When there is no room to swing a steady rest's heavy top arm right back, a screw in a lug on the arm props it part-open against the frame. We need 25 of these screws a year.

- Lug: S355, 44 mm thick, tapped M24 × 3 right through.
- Round head, fitted once the screw is through the lug: 16 mm thick, with a 16 mm bore 12 mm deep in its rear face and a 9 mm hole through the floor.
- An M8 × 20 hexagon screw through that floor holds the head on. Its own head, 5.3 mm high, is the prop's foot. A set screw in the round head grips whatever fills the bore.
- Travel: the round head's rear face runs from the lug to 110 mm in front of it, with full thread through the lug at that end.
- Load, fully out: 5.7 kN along the axis, and 0.57 kN sideways at the foot from friction.
- It is turned by hand with the arm on a hoist, and must not creep back under load.
- Coolant and chips reach it.

Travel sets the length. Fully out, 110 mm of screw stands in front of the lug and 44 mm is inside it, which makes 154 mm. The free end is rounded by 7 mm, so I make the threaded part 165 mm and keep 4 mm spare.

It is turned from 42CrMo4, which is harder than the S355 lug, so the threads are less likely to gall. The foot is 131 mm from the lug, and the side force bends the 20.3 mm thread core with 570 × 131/821 = 91 MPa. The lead angle is only 2.5 degrees, so friction holds the setting.

The front end is a 15.96 mm spigot, which passes through the lug's thread and fits the head's bore. It is 11 mm long in a 12 mm bore, so the head seats on the shoulder and not on the spigot's end. The shoulder carries 5,700/113 = 50 MPa.

The M8 screw reaches 15 mm in from the spigot's end; the thread is 19 mm deep, so it cannot bottom.

The part in OpenSCAD (millimetres):

```openscad
// Prop screw.

$fn = 96;

PROP_D = 24;
PROP_L = 165;
PROP_DOME = 7;
SPIGOT_D = 16;
SPIGOT_L = 12;
BUTTON = 8;
SLIP = 0.04;  // play of slip and running fits, off the shaft
EDGE = 1;     // broken edges
PITCH = 1.25;
TAPPED = 19;  // depth of thread
eps = 0.01;

// A blind thread, with the run-out of its tap drill.
module tapped(d, pitch, deep) {
    translate([0, 0, -deep])
        cylinder(d = d, h = deep + eps);
    translate([0, 0, -deep - 2 * pitch])
        cylinder(d = d - pitch, h = deep + 2 * pitch + eps);
}

module screw_profile() {
    r = PROP_D / 2;
    spigot_r = (SPIGOT_D - SLIP) / 2;
    bottom = EDGE - SPIGOT_L;

    polygon(concat(
        [
            [0, bottom],
            [spigot_r - EDGE / 2, bottom],
            [spigot_r, bottom + EDGE / 2],
            [spigot_r, 0],
            [r - 2 * EDGE, 0],
            [r, 2 * EDGE]
        ],
        [for (a = [0 : 360 / $fn : 90])
            [r - PROP_DOME + PROP_DOME * cos(a),
             PROP_L - PROP_DOME + PROP_DOME * sin(a)]],
        [[0, PROP_L]]
    ));
}

difference() {
    rotate_extrude()
        screw_profile();
    translate([0, 0, EDGE - SPIGOT_L])
        rotate([180, 0, 0])
            tapped(BUTTON, PITCH, TAPPED);
}
```
